An angle chip behind a motor reads a magnet that turns with the rear shaft. This part carries the magnet. Stations from the motor's rear face.

- Shaft 3 across, end at 3.3
- Magnet: disc 6 x 2.5, magnetised across its diameter; its face belongs at 6, 2 ahead of the chip's board
- It must run true to the shaft, and its field must not be short-circuited
- Two fixed spacers stand beside it, leaving a space 9 across
- The motor's face must not be rubbed
- Up to 25,000 rpm, both ways, with quick stops; warm, dry
- Quantity: 300 a year

The field rules out steel, so the hub is brass, which is non-magnetic and turns easily to small sizes.

It is 8 across and 5 long. In the 9 mm space that leaves 0.5 a side, and it sits 0.5 behind the motor's face. From the front a 3.03 bore, 3 deep, takes 2.8 mm of shaft. From the rear a pocket 6.1 across and 2 deep takes the magnet, which stands 0.5 proud and so has its face at 6.

Both joints are bonded. The load is only the inertia of a half-gram magnet and, on the shaft, of the 1.4 g hub itself, and a press fit could crack the magnet or push on the motor's bearings. The shaft bore has just 0.03 of play for the adhesive, which keeps the hub true. The pocket's 0.95 wall holds the magnet against flying off at speed.

CAD program (FreeCAD, mm):

```python
"""Magnet hub. z runs rearward from its front end, which sits 0.5 behind the motor's rear face."""

import FreeCAD as App
import Part
from FreeCAD import Vector

GLUE_GAP = 0.03
EDGE = 0.3  # lead-in and edge break
MOTOR_SHAFT_D = 3
HUB_D, HUB_LENGTH = 8, 5
SHAFT_BORE_D, SHAFT_BORE_LENGTH = MOTOR_SHAFT_D + GLUE_GAP, 3
POCKET_D = 6.1

# Radius and z of the half section, up the bore and down the outside
outline = [
    (SHAFT_BORE_D / 2, 0),
    (SHAFT_BORE_D / 2, SHAFT_BORE_LENGTH),
    (POCKET_D / 2, SHAFT_BORE_LENGTH),
    (POCKET_D / 2, HUB_LENGTH - EDGE),
    (POCKET_D / 2 + EDGE, HUB_LENGTH),
    (HUB_D / 2 - EDGE, HUB_LENGTH),
    (HUB_D / 2, HUB_LENGTH - EDGE),
    (HUB_D / 2, EDGE),
    (HUB_D / 2 - EDGE, 0),
]
points = [Vector(r, 0, z) for r, z in outline]
half_section = Part.Face(Part.makePolygon(points + [points[0]]))
hub = half_section.revolve(Vector(0, 0, 0), Vector(0, 0, 1), 360)

result = hub
Part.show(result)
```
